Two circuit boards sit in a pocket in a robot's cast frame, behind a steel lid. Carton dust must stay out of the joint.

Sizes from the pocket's centre:
- Opening 150 × 100 mm, corner radius 14 mm, in a flat milled face.
- Lid 180 × 130 mm, 3 mm thick, corner radius 10 mm.
- Four M6 screws at (±82, ±57) mm.
- The boards hang from the lid and pass through the opening, so nothing may reach into it.
- The lid comes off for service and goes back on with the same seal.
- Oil mist is possible.
- One per robot, 400 a year.

Both faces are flat, so a flat frame of rubber sheet is enough; a cord would need a groove in the casting. NBR stands oil mist. The frame is cut by a plotter's knife, which needs no die at 400 a year; a laser would free acid fumes from the PVC that NBR sponge often contains.

Its outside follows the lid and its window follows the opening, which leaves a 15 mm wide frame and nothing in the boards' way. The sheet is soft closed-cell NBR sponge, 3 mm thick and squeezed to 2 mm, because the 3 mm lid is too limp for solid rubber between screws that stand up to 164 mm apart. Solid NBR, 1 mm thick and squeezed to 0.8 mm, asks at least 0.8 MPa, which is 12 N per mm of frame. Half the lid's width, 65 mm, has a second moment of 146 mm⁴ and would bow by 5 × 12 × 164⁴ / (384 × 210,000 × 146) = 3.7 mm, against 0.2 mm of squeeze. Such a frame would not keep dust out midway along its long sides.

The sponge asks about 0.05 MPa, or 0.75 N per mm, and bows the lid by only 3.7 × 0.75 / 12 = 0.2 mm, which leaves 0.8 mm of squeeze in the middle. Even if the sponge keeps half of its 1 mm squeeze as set, 0.3 mm is left there when the lid goes back on.

A steel spacer sleeve round each screw, 2 mm long, 9 mm outside and 6.4 mm inside, sets the gap. The screw holes are 8.5 mm, so the sponge grips the sleeves and none drops out when the lid comes off. They lie in the corners, where about 11 mm of sponge remains between sleeve and window. Dust that creeps in along a screw still has that land to cross.

The model, in CadQuery:

```python
"""Pocket gasket."""

import cadquery as cq

POCKET_SIZE = (150, 100)
GASKET_T = 3  # soft closed-cell NBR sponge, as cut; sleeves round the screws hold it at 2
SLEEVE_HOLE = 8.5  # grips a sleeve of 9

POCKET_BOLTS = (POCKET_SIZE[0] + 14, POCKET_SIZE[1] + 14)
POCKET_LID = (POCKET_SIZE[0] + 30, POCKET_SIZE[1] + 30)

pocket = (
    cq.Workplane("XY")
    .rect(*POCKET_SIZE)
    .extrude(GASKET_T)
    .edges("|Z")
    .fillet(14)
)

gasket = (
    cq.Workplane("XY")
    .rect(*POCKET_LID)
    .extrude(GASKET_T)
    .edges("|Z")
    .fillet(10)
    .faces(">Z")
    .workplane(origin=(0, 0, GASKET_T))
    .rarray(*POCKET_BOLTS, 2, 2)
    .hole(SLEEVE_HOLE)
    .cut(pocket)
)

result = gasket
```
